An open-frame underwater ROV rests on two side plates, which join its cross members and guard its float. Datum: x aft from mid-length, y up from the ground.
- Decks: M5 screws at y = 244, x = 0, ±62, ±230, ±290.
- Skid plate: M5 at y = 12, x = 0, ±50, ±223, ±241.
- Bulkhead: M4 at x = ±8, y = 175 and 222.
- Thruster feet: four M3 on a 20 mm circle, at 0, 90, 180 and 270°, about (±141, 262).
- Lamp: 2.9 mm screws at (−316, 157) and (−308, 157).
- 3.6 mm cable ties through (±203, 12).
- The float's top lies at y = 372.
- Jets 88 mm wide leave sideways at y = 181, near x = ±183.
- Lifting puts 450 N into each plate at the bulkhead.
- Sea water, knocks, bare hands.
- At most 750 mm long and 450 mm high.
- 24 a year, one pattern for both sides.

Sea water and knocks point to HDPE, which neither corrodes nor needs paint. A router cuts outline, windows and holes from 12 mm sheet, and no tool has to be paid for.

The plate is 660 × 380 mm, so it stands 8 mm above the float. Its lower corners rise 46 mm over 80 mm, like a sledge's. The lower windows run from y = 44 to 228 and let the jets out. A 52 mm rail between the windows takes deck screws and thruster feet; sloping webs brace the top rail.

The middle post is 28 mm wide. Less two 4.5 mm holes, 450 N pulls on 19 × 12 mm: 2 MPa. Bending across the sheet is another matter, and relies on the decks and skid plate; a proof lift must show it.

The edges of outline and windows are rounded to 3 mm for hands and cable ties. Every hole goes straight through, so the same plate serves both sides.

CAD program (FreeCAD, mm):

```python
"""Side plate."""

import math
import FreeCAD as App
import Part
from FreeCAD import Vector

SHEET = 12
PLATE_HALF, PLATE_TOP = 330, 380
POST, MID_POST, WEB = 28, 28, 38
LOW_WINDOW, TOP_WINDOW = (44, 228), (280, 354)
WEB_TOP, WINDOW_R, EDGE_R = 75, 8, 3
TOP_DROP, TOP_RUN, TOE_RISE, TOE_RUN = 26, 80, 46, 80
DECK_Z = 238
DECK_SCREWS = (-290, -230, -62, 0, 62, 230, 290)
SKID_Z = 6
SKID_SCREWS = (-241, -223, -50, 0, 50, 223, 241)
POST_SCREWS = [(y, z) for y in (-8, 8) for z in (175, 222)]
CLEAR = {2: 2.4, 2.5: 2.9, 3: 3.4, 4: 4.5, 5: 5.5, 6: 6.6, 8: 9}
WELL_Y = 141
FOOT_PITCH = 20
LIFT_Z = 262                                       # heave thrusters' feet
LAMP_SCREWS = (14, 22)                             # behind the lens
OUTER_LAMP_Y = -330
OUTER_LAMP_Z = 157
RAIL_TIES = (-203, 203)


def polar(r, angle):
    return r * math.cos(math.radians(angle)), r * math.sin(math.radians(angle))


def rounded_polygon(points, radii):
    """Flat face with one corner radius per point."""
    points = [Vector(x, y, 0) for x, y in points]
    arcs = []
    for i, (corner, radius) in enumerate(zip(points, radii)):
        back = (points[i - 1] - corner).normalize()
        ahead = (points[(i + 1) % len(points)] - corner).normalize()
        half_angle = back.getAngle(ahead) / 2
        run = radius / math.tan(half_angle)
        middle = (back + ahead).normalize() * (radius / math.sin(half_angle) - radius)
        arcs.append((corner + back * run, corner + middle, corner + ahead * run))
    edges = []
    for i, (start, middle, end) in enumerate(arcs):
        edges.append(Part.LineSegment(arcs[i - 1][2], start).toShape())
        edges.append(Part.Arc(start, middle, end).toShape())
    return Part.Face(Part.Wire(edges))


def side_outline():
    """Side plate, flat: x runs aft from mid-length, y up from the ground."""
    top, low = PLATE_TOP, 0
    half = [(PLATE_HALF - TOE_RUN, low), (PLATE_HALF, TOE_RISE), (PLATE_HALF, top - TOP_DROP), (PLATE_HALF - TOP_RUN, top)]
    radii = [60, 25, 32, 200]
    return rounded_polygon(half + [(-u, v) for u, v in half[::-1]], radii + radii[::-1])


def side_windows():
    inner, (z0, z1), (z2, z3) = PLATE_HALF - POST, LOW_WINDOW, TOP_WINDOW
    web_foot = WEB_TOP + z3 - z2
    windows = [
        [(MID_POST / 2, z0), (inner - 46, z0), (inner, z0 + 26), (inner, z1), (MID_POST / 2, z1)],
        [(web_foot + WEB, z2), (inner, z2), (inner, z3 - 14), (inner - 46, z3), (WEB_TOP + WEB, z3)]]
    windows += [[(-u, v) for u, v in points[::-1]] for points in windows]
    windows.append([(-web_foot, z2), (web_foot, z2), (WEB_TOP, z3), (-WEB_TOP, z3)])
    return [rounded_polygon(points, [WINDOW_R] * len(points)) for points in windows]


SIDE_HOLES = {
    CLEAR[5]: [(y, DECK_Z + SHEET / 2) for y in DECK_SCREWS] + [(y, SKID_Z + SHEET / 2) for y in SKID_SCREWS],
    CLEAR[4]: POST_SCREWS + [(y, SKID_Z + SHEET / 2) for y in RAIL_TIES],
    CLEAR[3]: [(s * WELL_Y + u, LIFT_Z + v) for s in (-1, 1) for u, v in (polar(FOOT_PITCH / 2, a) for a in (0, 90, 180, 270))]
    + [(OUTER_LAMP_Y + k, OUTER_LAMP_Z) for k in LAMP_SCREWS]}

plate = side_outline().extrude(Vector(0, 0, SHEET))
plate = plate.cut([window.extrude(Vector(0, 0, SHEET)) for window in side_windows()])
# rims of both flat faces
plate = plate.makeFillet(EDGE_R, [e for e in plate.Edges if abs(e.CenterOfMass.z - SHEET / 2) > SHEET / 4])
plate = plate.cut([Part.makeCylinder(d / 2, SHEET, Vector(x, y, 0)) for d, places in SIDE_HOLES.items() for x, y in places])

result = plate
Part.show(result)
```
